- Sixty a year, one for each car lift.
- It leads two 16 mm pressure hoses up behind the mast and over to a moving carriage. It also anchors two suction hoses.
- Datum: top of the mast foot plate it stands on, and the cylinder axis in front of it.
- The hoses hang down in front, with centres 187 mm behind the axis. Their least bend radius is 65 mm, and they cross over the post in an arc that peaks at 1,040 mm.
- Hose clamps, 53 × 30 mm, each with one M8 screw, hold the hose centres 13 mm off their seat. Two sit behind at 410 and 810 mm, one in front at 940.
- One G1/8 suction coupling on each side, 222 mm behind the axis, 925 up.
- Load: hose weight, and 500 N sideways at the top if someone leans on it.
- Wet, oily surroundings.

Clamps on two faces and couplings on the other two call for four flat sides, so this is a sawn square tube, 80 × 80 × 6 mm, in S355.

Its front face lies 200 mm behind the axis, which puts the hoses at 187. The front and rear runs are then 106 mm apart, less than the 130 mm that a 65 mm bend needs. The hoses swing back a little above the upper rear clamp to make the turn. The post ends at 970 mm, under their arc.

A 500 N push at the top gives 485 N m at the foot, about 13 MPa, so strength is ample. The 6 mm wall is there for the threads: it holds nearly five turns of M8 and more than six of G1/8, with no nuts inside a closed tube.

The top is open, so an 8 mm hole at the foot of the rear face lets water out. Its centre is 3 mm up, so it cuts through the tube's end and opens onto the foot plate, about 5 mm wide. With its centre 12 mm up, its lower edge would hold back 8 mm of water, which would rust the tube from within. The weld stops on either side of the hole. The threads are tapped and masked before painting.

The model, in CadQuery:

```python
"""Hose post.

The origin lies in the middle of the post's foot, 240 behind the cylinder axis, and y runs to the rear.
POST_TOP and the sizes in _Z count from the floor, 40 below the foot; those in _Y count from the cylinder axis.
"""

import cadquery as cq

SIDES = (1, -1)  # right, left
THICK = 20
G18 = 9.728
MAST_FOOT = 2 * THICK
POST_W, POST_D, POST_WALL, POST_Y, POST_TOP = 80, 80, 6, 240, 1010  # hose post
TWIN_REAR_Z, TWIN_FRONT_Z = (450, 850), 980  # up the back of the post, and down its front
COUPLING_Y, COUPLING_Z = 222, 965  # suction couplings, in the sides of the post


def box_section(width, depth, wall, length):
    """Hot-finished hollow section, EN 10210."""
    bore = (
        cq.Workplane("XY")
        .rect(width - 2 * wall, depth - 2 * wall)
        .extrude(length)
        .edges("|Z")
        .fillet(0.5 * wall)
    )
    return cq.Workplane("XY").rect(width, depth).extrude(length).edges("|Z").fillet(1.5 * wall).cut(bore)


def facing(point, way):
    """A plane at the point whose z looks along the way."""
    return cq.Plane(origin=point, normal=way)


FRONT = (0, -1, 0)
TWIN_SEATS = [*[(1, z) for z in TWIN_REAR_Z], (-1, TWIN_FRONT_Z)]
POST_DRAIN = ((0, POST_D / 2, 3), FRONT, 8)  # opens onto the foot plate; the weld stops on either side
POST_HOLES = ([((0, face * POST_D / 2, z - MAST_FOOT), (0, -face, 0), 8) for face, z in TWIN_SEATS]
              + [((s * POST_W / 2, COUPLING_Y - POST_Y, COUPLING_Z - MAST_FOOT), (-s, 0, 0), G18) for s in SIDES])

post = box_section(POST_W, POST_D, POST_WALL, POST_TOP - MAST_FOOT)
for point, way, d in POST_HOLES + [POST_DRAIN]:
    post = post.cut(cq.Workplane(facing(point, way)).circle(d / 2).extrude(POST_WALL + 1))

result = post
```
